A tether connector swings on the tail of a sewer crawler, and this pin is its hinge.

Interfaces:
- two aluminium lugs with 8.0 mm holes, outer faces 40 mm apart;
- between them an aluminium tongue 20 mm wide, with an 8.1 mm hole.

The tongue swings 90 degrees under a tether pull of up to 140 N. The pin must not work its way out in either direction. A crew should be able to take it out in the field without a press and put it back many times. Grit and sewage get into the joint. We need 60 a year.

Field removal rules out a pressed pin, so this one slides in and is kept by a head and a clip. I turn it from 316, which stands up to sewage.

The shank is 7.96 mm, an easy sliding fit in the lugs. In double shear 140 N gives 140 / (2 x 49.8) = 1.4 MPa, so the holes set the diameter, not the load.

At one end a head 12 mm across and 2.5 mm thick bears on the lug. The shank runs 3 mm past the other lug. There a groove, 6 mm in diameter and 0.8 mm wide, starts 0.1 mm outside the lug's face and takes an E-clip DIN 6799 of size 6, which comes off with a screwdriver. It must be a stainless one: the usual spring steel would rust away in sewage and let the pin out. A 0.6 mm chamfer on the tip helps it find the three holes.

CAD program (CadQuery, mm):

```python
"""Tail pin."""

import cadquery as cq

TAIL_HALF = 20
TAIL_PIN_D = 8


def make_tail_pin():
    r = TAIL_PIN_D / 2 - 0.02
    shank = cq.Workplane("XY").workplane(offset=-TAIL_HALF - 3).circle(r).extrude(2 * TAIL_HALF + 3)
    head = cq.Workplane("XY").workplane(offset=TAIL_HALF).circle(6).extrude(2.5)
    pin = shank.union(head).faces("<Z or >Z").edges().chamfer(0.6)
    groove = cq.Workplane("XY").workplane(offset=-TAIL_HALF - 0.9).circle(r + 1).circle(3).extrude(0.8)  # DIN 6799
    return pin.cut(groove)


result = make_tail_pin()
```
